A 10 m helium camera blimp is trimmed with steel shot under its belly, 2,300 mm behind the nose. Please design what holds the shot there.

It must take up to 5 kg, in sealed sachets that pack at about 4.5 kg per litre. The belly is a soft coated fabric skin, 0.35 mm thick, at 3 mbar. It curves at a radius of 1,210 mm across the ship and 8,900 mm along it. It stretches in flight and must never be pierced. Here it slopes down toward the tail by 11 degrees, and a seam tape 30 mm wide and 0.25 mm thick runs along the middle of the belly, where the shot must hang.

The crew changes sachets from below, with a gloved hand and no tools, and nothing may fall out in flight. Expect sun, dew and light rain. We need 12 a year.

Five kilograms at 4.5 kg per litre need 1.1 litres. A shallow dome spreads that over the skin better than a deep bag. It stands 26 mm off the belly, about 370 mm across the ship and 308 mm along it: half of π x 154 x 185 x 26 is 1.2 litres.

The pocket is one piece of coated fabric, 1 mm thick, stretched over a domed pad. It welds to the skin, so no stitch goes through the hull. Its outline is 420 mm across, which leaves a flat hem at least 25 mm wide all round. The shot's 49 N hangs on about 1.07 m of weld, or 46 N per metre straight down. The shallow dome meets its edge at only about 22 degrees, so the fabric pulls on the weld with 46 / sin 22°, or about 123 N per metre.

The mouth is a slit 160 mm long, enough for a gloved hand, and lies across the ship 80 mm ahead of the middle. A bought zip is sewn over it before the pocket is welded on.

The zip is not watertight, and on the sloping belly the pocket's lowest point lies 87 mm behind its middle, about 30 mm below the mouth. Without a drain, water that seeps in would stay there and upset the trim, so the pocket has a 6 mm hole at that point. It is punched before the pocket is welded on; no sachet can pass it.

The part in build123d (millimetres):

```python
"""Front ballast pocket, drawn upside down.

The origin is on the skin's gas face at the pocket's middle, 2,300 behind the nose.
x runs aft along the skin, and z square out from it, which is down in flight.
"""

import functools
import math
from bisect import bisect
from build123d import *

HULL_ARCS = [(390, 54), (1090, 34), (3700, 18), (8900, 0), (18700, -12), (6500, -24), (1350, -49)]  # radius, slope at its end
CHORD_SAG = 0.15  # the arcs of the meridian are laid out in chords that stay this near them
FILM = 0.35
PATCH_T = 1
PATCH_TOP = FILM + PATCH_T  # a patch that crosses a seam steps over its tape, and is drawn without that step
POCKET_X = {"Front ballast pocket": 2300, "Rear ballast pocket": 6300}  # 1.2 litres each, for 5 kg of steel shot in sealed sachets
POCKET_D, POCKET_HEM, POCKET_DEPTH, POCKET_SINK = 420, 25, 40, 14
MOUTH_X = -80
MOUTH_L = 160
MOUTH_W = 6
DRAIN_X = 87  # the pocket's lowest point in flight, where the belly slopes down aft by 11 degrees
DRAIN_D = 6


def polar(r, degrees):
    return Vector(r, 0).rotate(Axis.Z, degrees)


@functools.cache
def meridian():
    """Points of the gas face from nose to tail, each with its outward normal."""
    nodes, slope = [(Vector(0, 0), Vector(-1, 0))], 90
    for radius, end in HULL_ARCS:
        centre = nodes[-1][0] - nodes[-1][1] * radius
        count = math.ceil(math.radians(slope - end) / math.sqrt(8 * CHORD_SAG / radius))
        normals = [polar(1, 90 + slope + (end - slope) * (k + 1) / count) for k in range(count)]
        nodes, slope = nodes + [(centre + n * radius, n) for n in normals], end
    return nodes


GORE_END_X = meridian()[-1][0].X


def section(x, lift=0):
    """The point (x, radius) that lies lift outside the gas face at station x."""
    nodes = meridian()
    k = min(bisect([p.X for p, _ in nodes], x), len(nodes) - 1)
    (a, m), (b, n) = nodes[k - 1], nodes[k]
    t = (x - a.X) / (b.X - a.X)
    return (a + m * lift) * (1 - t) + (b + n * lift) * t


def run(start, end, lift):
    return [section(start, lift), *(p + n * lift for p, n in meridian() if start + 0.02 < p.X < end - 0.02), section(end, lift)]


def on_hull(x, lift):
    """The tangent plane on top of the hull at station x."""
    at, aft = section(x, lift), section(x + 0.01, lift) - section(x, lift)
    return Plane((at.X, 0, at.Y), x_dir=(aft.X, 0, aft.Y), z_dir=(-aft.Y, 0, aft.X))


def layer(start, end, low, high, arc):
    """A sheet that lies on top of the hull between two lifts; with low None, all that is under it."""
    outer = run(start, end, high)
    inner = [Vector(outer[0].X, 0), Vector(outer[-1].X, 0)] if low is None else run(start, end, low)
    with BuildPart() as sheet:
        with BuildSketch(Plane.XZ.rotated((arc / 2, 0, 0))):
            Polygon(*inner, *outer[::-1], align=None)
        revolve(axis=Axis.X, revolution_arc=-arc)
    return sheet.part


def oval(length, width):
    with BuildSketch() as outline:
        Circle(width / 2) if length == width else RectangleRounded(length, width, width / 4)
    return outline.sketch


def skin_at(x, length, width, low, high):
    """The part of a layer round station x, in the axes of the tangent plane there."""
    arc = 3 * math.degrees(math.asin(width / 2 / section(x).Y))
    return on_hull(x, 0).location.inverse() * layer(x - length / 2 - 10, min(x + length / 2 + 10, GORE_END_X), low, high, arc)


def spot(x, length, width, low=FILM, high=PATCH_TOP):
    """A round or oval piece of a layer."""
    with BuildPart() as patch:
        extrude(oval(length, width), amount=80, both=True)
        add(skin_at(x, length, width, low, high), mode=Mode.INTERSECT)
    return patch.part


def bulge(lift):
    """The swell of a full ballast pocket."""
    radius = ((POCKET_D / 2 - POCKET_HEM) ** 2 + POCKET_DEPTH ** 2) / (2 * POCKET_DEPTH)
    with BuildPart() as body:
        with Locations(Pos(0, 0, POCKET_DEPTH - POCKET_SINK - radius) * Rot(0, 90, 0)):
            Sphere(radius + lift)
        Cylinder(POCKET_D / 2, 60, mode=Mode.INTERSECT)
    return body.part


def pocket_body(x, lift):
    """The hull and the bulge of a ballast pocket, lift outside the gas face."""
    with BuildPart() as body:
        add(bulge(lift))
        add(spot(x, POCKET_D, POCKET_D, -POCKET_DEPTH, lift))
    return body.part


name = "Front ballast pocket"

with BuildPart() as pocket:
    add(pocket_body(POCKET_X[name], PATCH_TOP))
    add(pocket_body(POCKET_X[name], FILM), mode=Mode.SUBTRACT)
    with BuildSketch():
        with Locations((MOUTH_X, 0)):
            SlotOverall(MOUTH_L, MOUTH_W, rotation=90)
        with Locations((DRAIN_X, 0)):
            Circle(DRAIN_D / 2)
    extrude(amount=POCKET_DEPTH, mode=Mode.SUBTRACT)

result = pocket.part
```
